- Inside the shoulder of a robot arm, loose cables pass close to a spinning reducer input. This part keeps them apart.
- Datum: the reducer's fixed rear cover, which has twelve M4 threads, evenly spaced, on a 77 mm circle.
- Spinning parts: 42 mm across, reaching 13 mm out from the cover, screw heads included.
- The input shaft, with its 42 mm flange, is put in and screwed up through this part after it is mounted. The opening is then closed by a bought snap-in plug for a 48 mm hole in a 6 mm wall; its barbs reach 2.5 mm behind the wall.
- It goes in together with the reducer, through a 90 mm bore.
- The cables need 50 mm free before the far bearing, which begins 80 mm from the cover.
- Load: cables rubbing only. Dry, closed space.
- 1,500 a year.

This is a flanged cup with a removable bottom. Every surface is round, so it is turned from 6061-T6 and then drilled; the load asks for nothing stronger.

- The flange is 86 mm across, to pass the 90 mm bore with the reducer, and 3 mm thick. Three M4 screws are enough for rubbing cables.
- The mouth is 48 mm for the last 6 mm, as the plug requires. The shaft's 42 mm flange passes through it with 3 mm to spare all round.
- Behind that lip the bore opens to 50 mm, so the barbs can spring out, and 4 mm of air is left round the spinning parts.
- The length of 23 mm follows from the plug: its barbs end 23 − 8.5 = 14.5 mm from the cover, 1.5 mm clear of the screw heads. More than 50 mm remains for the cables.

The part in OpenSCAD (millimetres):

```openscad
// Shaft guard.

$fn = 180;

LEAD = 0.5;  // lead-in chamfer of seats and spigots
CLEAR = 4.5;  // M4
COVER_PCD = 77;
GUARD_FLANGE = 86;  // over the input of the shoulder's reducer
GUARD_THICK = 3;
GUARD_D = 55;
GUARD_LENGTH = 23;
DRIVER_HOLE = 48;
PLUG_WALL = 6;
eps = 0.6;

GUARD_PROFILE = [
    [DRIVER_HOLE / 2 + 1, 0],
    [GUARD_FLANGE / 2, 0],
    [GUARD_FLANGE / 2, GUARD_THICK],
    [GUARD_D / 2, GUARD_THICK],
    [GUARD_D / 2, GUARD_LENGTH - LEAD],
    [GUARD_D / 2 - LEAD, GUARD_LENGTH],
    [DRIVER_HOLE / 2 + LEAD, GUARD_LENGTH],
    [DRIVER_HOLE / 2, GUARD_LENGTH - LEAD],
    [DRIVER_HOLE / 2, GUARD_LENGTH - PLUG_WALL],
    [DRIVER_HOLE / 2 + 1, GUARD_LENGTH - PLUG_WALL]
];

module circle_of(pcd, count) {
    for (k = [0 : count - 1])
        rotate([0, 0, 360 * k / count])
            translate([pcd / 2, 0, 0])
                children();
}

module guard() {
    difference() {
        rotate_extrude()
            polygon(GUARD_PROFILE);

        // screw holes
        circle_of(COVER_PCD, 3)
            translate([0, 0, -eps])
                cylinder(d = CLEAR, h = GUARD_THICK + 2 * eps);
    }
}

guard();
```
